This conductor takes the RF from a tuning capacitor to the feedthrough of a plasma chamber: up to 23 A at 13.56 MHz, in still, warm air inside an earthed box.

Take the centre of the feedthrough's end face as datum, with x right, y back and z up. That face is 8.4 mm across, looks backward and has an M5 thread. The capacitor's contact is a 16 mm wide leaf at x = 90, z = -92.5. It looks forward, its face lies at y = 1, and an M4 screw passes through it.

The capacitor's other pole comes close: a 9 mm washer at x = 40, z = -79.5, in nearly the same plane. The coil's lug on this pole stands behind, its face at y = 12.7, from x = 32 to 48 and up to z = -55.5; the capacitor's plastic cheek, 10 mm thick, fills most of the space before it. Between this pole and this conductor stand up to 6.4 kV peak. The capacitor's own plates are 4 mm apart, and this gap shouldn't be the weaker one. Losses should stay at a few watts. Thirty a year.

The two contacts face each other across 1 mm, so a flat strip of 1 mm sheet fits between them without a bend: one side lies on the feedthrough, the other on the capacitor's leaf. It runs straight, 129 mm from hole to hole, which is the shortest way.

At 13.56 MHz only the outer 0.02 mm of the metal carries current, so surface counts and not thickness. A strip 16 mm wide has 34 mm of outline; a round wire of the same section has 14 mm. Spread evenly over the outline, the current would meet 0.0036 ohm; it crowds toward the strip's edges, which makes about 0.006 ohm, and 3 W at 23 A. It is laser-cut from copper and silvered, to keep surface and contacts good.

The width also suits the voltage. The strip's edge passes the other pole's washer at 14 mm, against 4 mm between the capacitor's plates. The lug is 11.7 mm behind the strip. The cheek between them crowds the field into 1.7 mm of air, to about 1.3 kV/mm, but between the plates it is 1.6. Its ends are round, since corners would concentrate the field.

The holes are 5.5 mm for the M5 screw and 4.5 mm for the M4.

CAD program (OpenSCAD, mm):

```openscad
// Output strap. It lies flat: the feedthrough's hole is at the origin, the capacitor's
// is on +x, and z points back, as the brief's y does.

$fn = 96;

CLEAR_4 = 4.5;
CLEAR_5 = 5.5;
HEIGHT = 1665;
SPLIT_Z = 1120;  // height over the ground at which the machine's upper frame begins
CABINET_H = HEIGHT - SPLIT_Z;
AXIS_Z = SPLIT_Z + CABINET_H / 2;
FEED = [0, 157];
ROD_Z = AXIS_Z + FEED[1];
BOX_T = 2;
BOX_Z = 1430;
CAP_X = 90;
CAP_AXIS = 60;
CAP_Z = BOX_Z + BOX_T + CAP_AXIS;
WIPER_DROP = 35;
STRAP_T = 1;
STRAP_W = 16;

eps = 0.01;
long = norm([CAP_X, ROD_Z - CAP_Z + WIPER_DROP]);

module obround(long, wide) {
    hull()
        for (x = [-1, 1] * (long - wide) / 2)
            translate([x, 0])
                circle(d = wide);
}

module hole(d, x = 0) {
    translate([x, 0, -eps])
        cylinder(d = d, h = STRAP_T + 2 * eps);
}

difference() {
    linear_extrude(STRAP_T)
        translate([long / 2, 0])
            obround(long + STRAP_W, STRAP_W);
    hole(CLEAR_5);
    hole(CLEAR_4, long);
}
```
